The work table of a tilting rotary table needs a central spindle that guides it and holds centring tools. Heights are from the table's underside.

- Centring: Morse 4 socket, opening upward 12 mm below the table's face.
- Table: 55 H7 bore, face at 55 mm. Four M10 screws at radius 40 mm reach down to −16 mm.
- Bush: bronze, 70 H5, from −21 to −125 mm, oiled by hand. The housing's hub also ends at −21 mm.
- Retainer: a disc with a 28 mm hole under the bush, on four M8 screws. A 0.5 mm shim separates it from the spindle, and it runs 0.04 mm below the bush.
- Load: level, the way carries the weight. Upright, 200 kg hangs 205 mm out from the table's underside.
- We build 120 a year, for use among chips and coolant.

Three surfaces have to run true to each other: the nose in the table, the journal in the bush and the Morse socket. I turn them on one piece of 31CrMoV9, nitride it for wear and grind all three.

The journal is 69.98 mm, 0.02 mm under the bush. At the bush's upper edge the work bends it with 1,962 N × 226 mm = 443 Nm, only 13.5 MPa on a section modulus of 32,800 mm³. The 70 mm size also gives the retainer's M8 threads room: at radius 24.5 mm they leave about 6.5 mm of steel on either side.

A 104 mm flange, 17 mm thick, gives the M10 screws 16 mm of thread and stays 4 mm above the hub. The 55.02 mm nose centres the table.

Below the taper the bore opens to 28 mm, wider than the socket's 25.7 mm small end. The grinding wheel can run out there, and a stuck centre can be driven out from below.

The model, in build123d:

```python
"""Spindle."""

from math import cos, radians, sin
from typing import NamedTuple
from build123d import *

UP = (0, 0, 1)
DOWN = (0, 0, -1)
STANDING = (Align.CENTER, Align.CENTER, Align.MIN)
PITCH = {3: 0.5, 5: 0.8, 6: 1, 8: 1.25, 10: 1.5, 12: 1.75, 16: 2, 20: 2.5}  # ISO 261, coarse
END_PLAY = 0.04
LIGHT = 0.02
SPINDLE_PLAY = 0.02
BREAK = 0.5


class Holes(NamedTuple):
    """Like holes: mouths, direction, size and depth; fit is drill, ream or tap; sink is a counterbore, cone a countersink."""
    name: str
    places: list
    along: tuple
    d: float
    depth: float
    fit: str = "drill"
    through: bool = False
    sink: tuple = ()
    cone: float = 0
    fine: float = 0
    pitch = property(lambda h: h.fine or PITCH.get(h.d, 0))


def polar(r, angle, *z):
    return (r * cos(radians(angle)), r * sin(radians(angle)), *z)


def circle_of(r, count, z, start=0):
    return [polar(r, start + 360 * k / count, z) for k in range(count)]


def stepped(z, *steps, edge=0.5):
    """A turned outside as (r, z), from z through steps of (diameter, end); corners that face an end are chamfered."""
    points = []
    for k, (d, end) in enumerate(steps):
        r = d / 2
        points += [(r - edge, z), (r, z + edge)] if all(d > s[0] for s in steps[:k]) else [(r, z)]
        points += [(r, end - edge), (r - edge, end)] if all(d > s[0] for s in steps[k + 1:]) else [(r, end)]
        z = end
    return points


TOP = 260
WAY = 205
BELLY = 85
PLATEN_H = TOP - WAY
CENTRE_D = 55
CROSS_DEPTH = 12
CENTRE_SCREW_R = 40
JOURNAL_D = 70
SPINDLE_FLANGE_D = 104
SPINDLE_FLANGE_H = 17
BUSH_FLANGE_H = 5
NOSE_Z, BUSH_FOOT = PLATEN_H - CROSS_DEPTH, BELLY - BUSH_FLANGE_H - WAY
SHIM_T, RETAINER_Z = 0.5, BUSH_FOOT - END_PLAY  # the shim is picked to set the platen's lift
SPINDLE_FOOT = RETAINER_Z + SHIM_T
MORSE_D, MORSE_TAPER, MORSE_LENGTH, SPINDLE_CLEAR_D = 31.267, 0.05194, 107, 28
SPINDLE = stepped(SPINDLE_FOOT, (JOURNAL_D - SPINDLE_PLAY, -SPINDLE_FLANGE_H), (SPINDLE_FLANGE_D, 0), (CENTRE_D + LIGHT, NOSE_Z))  # the nose centres the platen, H7/k6
MORSE_SOCKET = [((MORSE_D - MORSE_TAPER * depth) / 2, NOSE_Z - depth) for depth in (MORSE_LENGTH, BREAK)]
SPINDLE_BORE = [(SPINDLE_CLEAR_D / 2 + BREAK, SPINDLE_FOOT), (SPINDLE_CLEAR_D / 2, SPINDLE_FOOT + BREAK), (SPINDLE_CLEAR_D / 2, NOSE_Z - MORSE_LENGTH),
                *MORSE_SOCKET, (MORSE_D / 2 + BREAK, NOSE_Z)]
RETAINER_SCREW_R = 24.5
SPINDLE_HOLES = [Holes("Platen screws", circle_of(CENTRE_SCREW_R, 4, 0, 45), DOWN, 10, SPINDLE_FLANGE_H, "tap", True),
                 Holes("Retainer screws", circle_of(RETAINER_SCREW_R, 4, SPINDLE_FOOT), UP, 8, 16, "tap")]


def turn(outside, bore=None):
    """Revolves an outside and its bore about z."""
    inner = bore or [(0, outside[0][1]), (0, outside[-1][1])]
    with BuildSketch(Plane.XZ, mode=Mode.PRIVATE) as section:
        Polygon(*outside, *inner[::-1], align=None)
    revolve(section.sketch, Axis.Z)


def turned(outside, bore=None, *holes):
    with BuildPart() as piece:
        turn(outside, bore)
        drill(*holes)
    return piece.part


def drill(*groups):
    for h in groups:
        with Locations(*[Plane(p, z_dir=h.along) for p in h.places]):
            Cylinder(h.d / 2, h.depth, align=STANDING, mode=Mode.SUBTRACT)
            if h.fit == "tap" and not h.through:
                Cylinder((h.d - h.pitch) / 2, h.depth + 3 * h.pitch, align=STANDING, mode=Mode.SUBTRACT)
            if h.sink:
                Cylinder(h.sink[0] / 2, h.sink[1], align=STANDING, mode=Mode.SUBTRACT)
            if h.cone:
                Cone(h.cone / 2, 0, h.cone / 2, align=STANDING, mode=Mode.SUBTRACT)


result = turned(SPINDLE, SPINDLE_BORE, *SPINDLE_HOLES)
```
